Both ends of a servo motor's stator stack need a part that keeps twelve coils off the steel and holds them in shape; one design must serve either end, 24,000 a year. From the stack's face and axis: the teeth are 5.2 mm wide at every 30°, each coil lies between radius 20.3 and 34.8 and builds up 4.2 mm in 0.77 mm wire, the stack has radial slots 2 x 2.6 mm at radius 36.5 at 0°, 120° and 240°, and a 4 mm pin in the housing, which reaches in to radius 37.8, must pass along its rim at 270°. A ring-shaped circuit board, 76 mm across, lies 13.2 mm above the face on one end and takes 24 solder pins of 0.8 mm, their shanks knurled to 0.85, at radius 36.55, 7.5° either side of each tooth. The housing's bore is 77 mm, the stator's 37.2, and the coils run at 120 °C.

Wire tension and 120 °C call for a stiff, heat-proof insulator, so I mould a ring in PPS-GF40, 76 mm outside and parted at the face on the stack.

- **Coil seats:** a bar 3.6 mm high crosses each tooth, its edges rounded to 1 mm so the wire isn't kinked. Rim and inner walls rise to 8 mm; bar plus coil reach 7.8, so the turns can't slide off.
- **Location:** three pegs of 1.9 mm stand in the radial slots. If the ring shrinks, they move along the slots and it stays centred.
- **Board:** six posts reach 13.2 mm and carry it. The rim has 24 holes, 3 mm deep, into which the solder pins are pressed.
- **Either end:** turned over, the ring would bring a single notch for the housing's pin to the wrong side. It has two, half a turn apart. Posts and holes are idle at the end without a board, which I accept for one mould.

The model, in CadQuery:

```python
"""End insulator."""

import math
import cadquery as cq

STATOR_BORE = 78
TEETH, GAP_BORE = 12, 37.2
STATOR_PIN_D = 4
STATOR_PIN_TIP = 37.8
STATOR_KEYWAY_W, STATOR_KEYWAY_FLOOR = STATOR_PIN_D + 0.1, STATOR_PIN_TIP - 0.2
TOOTH_W, TOOTH_FOOT, YOKE_AT, TIP_AT, SLOT_MOUTH, SLOT_R = 5.2, 20.3, 34.8, 19.5, 2.4, 0.5
PEGS, PEG_R, PEG_D, PEG_L = 3, 36.5, 1.9, 2.5
INSULATOR_R, INSULATOR_BAR, INSULATOR_BAR_R, INSULATOR_H, INSULATOR_DRAFT = 38, 3.6, 1, 8, 0.6
POST_D, POST_H = 2.6, 13.2
PIN_D = 0.8
PIN_R = 36.55
PIN_SPREAD = 7.5
PIN_IN = 3


def tan(degrees):
    return math.tan(math.radians(degrees))


def polar(r, degrees):
    return r * math.cos(math.radians(degrees)), r * math.sin(math.radians(degrees))


def swung(point, degrees):
    return polar(math.hypot(*point[:2]), math.degrees(math.atan2(point[1], point[0])) + degrees)


def outline(corners, z):
    """A closed wire at height z through corners (x, y) or (x, y, radius)."""
    ordered = corners if area(corners) > 0 else corners[::-1]
    wire = cq.Wire.makePolygon([cq.Vector(c[0], c[1], z) for c in ordered], close=True)
    for x, y, *radius in corners:
        if radius and radius[0]:
            here = cq.Vector(x, y, z)
            corner = min(wire.Vertices(), key=lambda v: (v.Center() - here).Length)
            wire = wire.fillet2D(radius[0], [corner])
    return wire


def area(corners):
    return sum(a[0] * b[1] - b[0] * a[1] for a, b in zip(corners, corners[1:] + corners[:1])) / 2


def both_sides(half):
    """The right half of an outline, completed about the y axis."""
    return half + [(-c[0], *c[1:]) for c in half[::-1]]


def inset(corners, by):
    """The same outline with every side moved inward, and its radii in step."""
    hand, moved = math.copysign(1, area(corners)), []
    for before, here, after in zip(corners[-1:] + corners[:-1], corners, corners[1:] + corners[:1]):
        a, b = (cq.Vector(q[0] - p[0], q[1] - p[1], 0).normalized() for p, q in ((before, here), (here, after)))
        shift = cq.Vector(-a.y - b.y, a.x + b.x, 0) * (hand * by / (1 + a.dot(b)))
        radius = [max(r - by * hand * math.copysign(1, a.cross(b).z), 0.5) if r else 0 for r in here[2:]]
        moved.append((here[0] + shift.x, here[1] + shift.y, *radius))
    return moved


def drafted(corners, z_wide, z_narrow, degrees):
    """An outline at z_wide, narrowing by its draft toward z_narrow."""
    narrow = inset(corners, abs(z_narrow - z_wide) * tan(degrees))
    return cq.Workplane(obj=cq.Solid.makeLoft([outline(corners, z_wide), outline(narrow, z_narrow)], True))


HALF_PITCH = 180 / TEETH


def slot_outline():
    """One slot about +x, from its mouth round its bottom and back."""
    tooth_side = [swung((u, -TOOTH_W / 2), HALF_PITCH) for u in (TOOTH_FOOT, YOKE_AT)]
    half = [(GAP_BORE / 2 - 1, SLOT_MOUTH / 2, 0), (TIP_AT, SLOT_MOUTH / 2, 0), *[(x, y, SLOT_R) for x, y in tooth_side]]
    return half + [(YOKE_AT / math.cos(math.radians(HALF_PITCH)), 0, SLOT_R)] + [(x, -y, r) for x, y, r in half[::-1]]


def stator_keyway():
    return both_sides([(STATOR_KEYWAY_W / 2, -STATOR_KEYWAY_FLOOR, 0.3), (STATOR_KEYWAY_W / 2, -STATOR_BORE / 2 - 1, 0)])


def cut_around(body, tool, count, start=0):
    """Cuts the tool from the body at count even turns about z."""
    for k in range(count):
        body = body.cut(tool.rotate((0, 0, 0), (0, 0, 1), start + k * 360 / count))
    return body


PINS = [polar(PIN_R, k * 360 / TEETH + side * PIN_SPREAD) for k in range(TEETH) for side in (1, -1)]


def make_end_insulator():
    lean, bar = INSULATOR_H * tan(INSULATOR_DRAFT), TOOTH_W / 2
    insulator = (
        cq.Workplane("XZ")
        .polyline([(GAP_BORE / 2 + 0.1, 0), (INSULATOR_R, 0), (INSULATOR_R - lean, INSULATOR_H), (GAP_BORE / 2 + 0.1 + lean, INSULATOR_H)])
        .close()
        .revolve(360, (0, 0, 0), (0, 1, 0))
    )
    slot = drafted(inset(slot_outline(), -lean), INSULATOR_H, 0, INSULATOR_DRAFT)

    # where the coil crosses the tooth
    crown_foot = INSULATOR_BAR - INSULATOR_BAR_R - 0.4
    crown = (
        cq.Workplane("YZ")
        .polyline(both_sides([(bar - 0.1, crown_foot), (bar - 0.15, INSULATOR_BAR)]))
        .close()
        .extrude(INSULATOR_R)
        .edges("|X and >Z")
        .fillet(INSULATOR_BAR_R)
    )
    channel = drafted(
        [(TOOTH_FOOT + 0.1 - lean, -5), (YOKE_AT - 0.1 + lean, -5), (YOKE_AT - 0.1 + lean, 5), (TOOTH_FOOT + 0.1 - lean, 5)],
        INSULATOR_H, crown_foot, INSULATOR_DRAFT,
    ).cut(crown)

    insulator = cut_around(insulator, slot, TEETH, HALF_PITCH)
    insulator = cut_around(insulator, channel, TEETH)

    post = cq.Solid.makeCone(POST_D / 2, POST_D / 2 - 0.1, POST_H - INSULATOR_H, cq.Vector(0, 0, INSULATOR_H))
    peg = cq.Solid.makeCone(PEG_D / 2 - 0.1, PEG_D / 2, PEG_L, cq.Vector(0, 0, -PEG_L))
    insulator = insulator.union(
        cq.Workplane("XY").polarArray(PIN_R, 0, 360, 6).eachpoint(lambda loc: post.moved(loc), True)
    ).union(
        cq.Workplane("XY").polarArray(PEG_R, 0, 360, PEGS).eachpoint(lambda loc: peg.moved(loc), True)
    )

    insulator = (
        insulator.copyWorkplane(cq.Workplane("XY", origin=(0, 0, INSULATOR_H)))
        .pushPoints(PINS)
        .hole(PIN_D, PIN_IN)
    )

    # lets the housing's pin pass
    keyway = drafted(inset(stator_keyway(), -0.2 - lean), INSULATOR_H, 0, INSULATOR_DRAFT)
    return cut_around(insulator, keyway, 2)


result = make_end_insulator()
```
